Clamps a display panel against a foam gasket, behind the ledge that carries its cover glass. A kiosk has 18, so 3,600 a year are needed.

- Datum: axis of an M4 stud, at the back of the ledge.
- Panel: its edge is 21 mm from the stud, and has a 1 mm chamfer at the back. Its back must be held 15.7 mm behind the ledge, which squeezes the gasket from 4 to 2.7 mm.
- On ten of the studs, a 40 mm pillar, 7 mm across flats, stands on the bracket. Its far end must lie 41.5 mm behind the ledge, to meet the cabinet.
- On the others there is a plain M4 nut. All are tightened to 0.4 N m.
- The panel must shift by about 1 mm each way on assembly, to centre its picture.
- The heavier panel weighs 4.6 kg, stands 15 degrees off vertical and has ten brackets.
- Dry, indoors, out of sight.

The stack under the pillar settles the sheet: 41.5 less 40 leaves 1.5 mm. Galvanised steel of that thickness needs no coating indoors, and laser cutting with two bends makes the Z without a tool. Tumbling takes off the burrs.

The foot lies on the ledge and the lip on the back of the panel, 15.7 mm lower, so the bends set the gasket's squeeze and the fitter has nothing to adjust. The web's outer face is 20.5 mm from the stud, 0.5 mm clear of the panel. The bend at the lip has an inside radius of 1.5 mm, which the panel's chamfer just clears. The lip reaches 33 mm, so it laps the panel by 12 mm.

A 4.5 mm slot with 3 mm of run points at the panel, and gives 1.5 mm each way for centring. The bracket is 30 mm wide.

At 0.4 N m the stud clamps with about 0.4 / (0.2 × 0.004) = 500 N. Even if two brackets carried the heavy panel alone, each would hold 22 N, well within friction.

The model, in build123d:

```python
"""Display bracket. A Z about its stud: the foot lies on the land, the lip on the back of the panel."""

import math
from build123d import *

STEEL_T = 1.5
FACE_T = 3
LCD_T = 13
LAND_T = 1.5
GASKET_SET = 2.7
BRACKET_W, BRACKET_FOOT, BRACKET_WEB, BRACKET_LIP = 30, 8, 19, 33  # from the stud
CLEAR = {2: 2.4, 3: 3.4, 4: 4.5, 5: 5.5, 6: 6.6, 10: 11}  # a screw between two welded pieces takes the next size up
SLOT_RUN = 3  # what a slot gives for setting


def tan(angle):
    return math.tan(math.radians(angle))


LAND_Z = -FACE_T - LAND_T  # the back of the glass lands
LCD_Z = LAND_Z - GASKET_SET  # the front of the panels
LCD_BACK = LCD_Z - LCD_T


def strip(points, t, inside=None):
    """The section of a bent sheet: one face runs through the points, and the metal lies to their right."""
    points = [Vector(*p) for p in points]
    ways = [(b - a).normalized() for a, b in zip(points, points[1:])]
    rights = [Vector(w.Y, -w.X) for w in ways]
    with BuildSketch() as section:
        with BuildLine():
            for depth in (0, t):
                here = points[0] + rights[0] * depth
                for corner, before, after, right, then in zip(points[1:], ways, ways[1:], rights, rights[1:]):
                    setback = ((inside or t) + t * (before.cross(after).Z < 0)) * tan(before.get_angle(after) / 2)
                    start, end = corner - before * setback + right * depth, corner + after * setback + then * depth
                    Line(here, start)
                    TangentArc(start, end, tangent=before)
                    here = end
                Line(here, points[-1] + rights[-1] * depth)
            Line(points[0], points[0] + rights[0] * t)
            Line(points[-1], points[-1] + rights[-1] * t)
        make_face()
    return section.sketch


lip = LCD_BACK - LAND_Z
with BuildPart() as bracket:
    with BuildSketch(Plane.XZ):
        add(strip([(-BRACKET_LIP, lip), (-BRACKET_WEB - STEEL_T, lip), (-BRACKET_WEB - STEEL_T, 0), (BRACKET_FOOT, 0)], STEEL_T))
    extrude(amount=BRACKET_W / 2, both=True)
    with BuildSketch():
        SlotCenterToCenter(SLOT_RUN, CLEAR[4])  # to centre the panel in its window
    extrude(amount=-STEEL_T, mode=Mode.SUBTRACT)

result = bracket.part
```
